A connector box on a linear axis needs a top that carries the customer's two sockets. The box is 60 × 70 mm outside with 3.5 mm corners and 2.8 mm walls, and has M4 threads on a 53 × 63 mm rectangle.

Measured along the 70 mm side from the box's middle, with both sockets centred across it:
- at +12, an M23 receptacle with a barrel 23 mm at its widest and M2.5 screws on a 19.8 mm square;
- at −25, a 15-pin D-sub, shell size A, with posts 33.3 mm apart.

Both have their flanges under the lid. Fitters push on them with up to 150 N. The metal shells should touch bare metal for screening. The lid comes off for service, indoors and dry. Quantity: 200 a year.

Bare metal under the connector shells rules out paint or anodising, so the lid is 304 stainless, which needs no coating. It is a flat piece with many openings, cut complete by laser.

The outline follows the box. The openings are 23.2 mm for the M23 barrel and a tapered 27 × 10 mm for the D-sub, with clearance holes for their screws and posts and 4.5 mm holes at the corners.

Thickness is set by the push on the D-sub. Each post takes 75 N, 10.5 mm in from the wall, which gives about 790 N mm. The 20 mm wide strip between the two openings, 1.5 mm thick, then sees about 105 MPa, roughly half of what 304 stands before it yields.

The model, in build123d:

```python
"""Box lid."""

from math import radians, tan
from build123d import *

CLEAR = {2: 2.4, 2.5: 2.7, 3: 3.4, 4: 4.5, 5: 5.5, 6: 6.6}
BOX_L = 60
BOX_W = 70
BOX_R = 3.5
LID_T = 1.5
BOX_SCREWS = [(i * (BOX_L / 2 - BOX_R), j * (BOX_W / 2 - BOX_R)) for i in (-1, 1) for j in (-1, 1)]
M23_Y, M23_HOLE, M23_SQUARE = 12, 23.2, 19.8  # for an M23 flange receptacle
DSUB_Y, DSUB_POSTS, DSUB_CUTOUT = -25, 33.3, (27, 10)  # for a D-sub of shell size A


def both_sides(half):
    """The corners of a symmetric outline from those of its right half."""
    return half + [(-u, *rest) for u, *rest in reversed(half)]


def outline(corners):
    """A polygon from corners (u, v) or (u, v, radius)."""
    with BuildSketch() as sketch:
        with BuildLine():
            Polyline(*[c[:2] for c in corners], close=True)
        make_face()
        for radius in sorted({c[2] for c in corners if len(c) > 2}):
            spots = [Vector(c[:2]) for c in corners if c[2:] == (radius,)]
            fillet([v for v in sketch.vertices() if any((Vector(v) - s).length < 1e-4 for s in spots)], radius)
    return sketch.sketch


def square(side, middle=0):
    """Four places on a square whose middle lies so far up."""
    return [(i * side / 2, middle + j * side / 2) for i, j in ((-1, -1), (1, -1), (1, 1), (-1, 1))]


def box_outline():
    with BuildSketch() as sketch:
        RectangleRounded(BOX_L, BOX_W, BOX_R)
    return sketch.sketch


def dsub_shape(length, width):
    lean = width * tan(radians(10))
    return outline(both_sides([(length / 2, -width / 2, 2), (length / 2 - lean, width / 2, 2)]))


def lid_blank():
    with BuildSketch() as blank:
        add(box_outline())
        with Locations(*BOX_SCREWS):
            Circle(CLEAR[4] / 2, mode=Mode.SUBTRACT)
        with Locations((0, M23_Y)):
            Circle(M23_HOLE / 2, mode=Mode.SUBTRACT)
        with Locations(*square(M23_SQUARE, M23_Y)):
            Circle(CLEAR[2.5] / 2, mode=Mode.SUBTRACT)
        with Locations((0, DSUB_Y)):
            add(dsub_shape(*DSUB_CUTOUT), mode=Mode.SUBTRACT)
            with GridLocations(DSUB_POSTS, 0, 2, 1):
                Circle(3.2 / 2, mode=Mode.SUBTRACT)
    return blank.sketch


with BuildPart() as lid:
    extrude(lid_blank(), LID_T)

result = lid.part
```
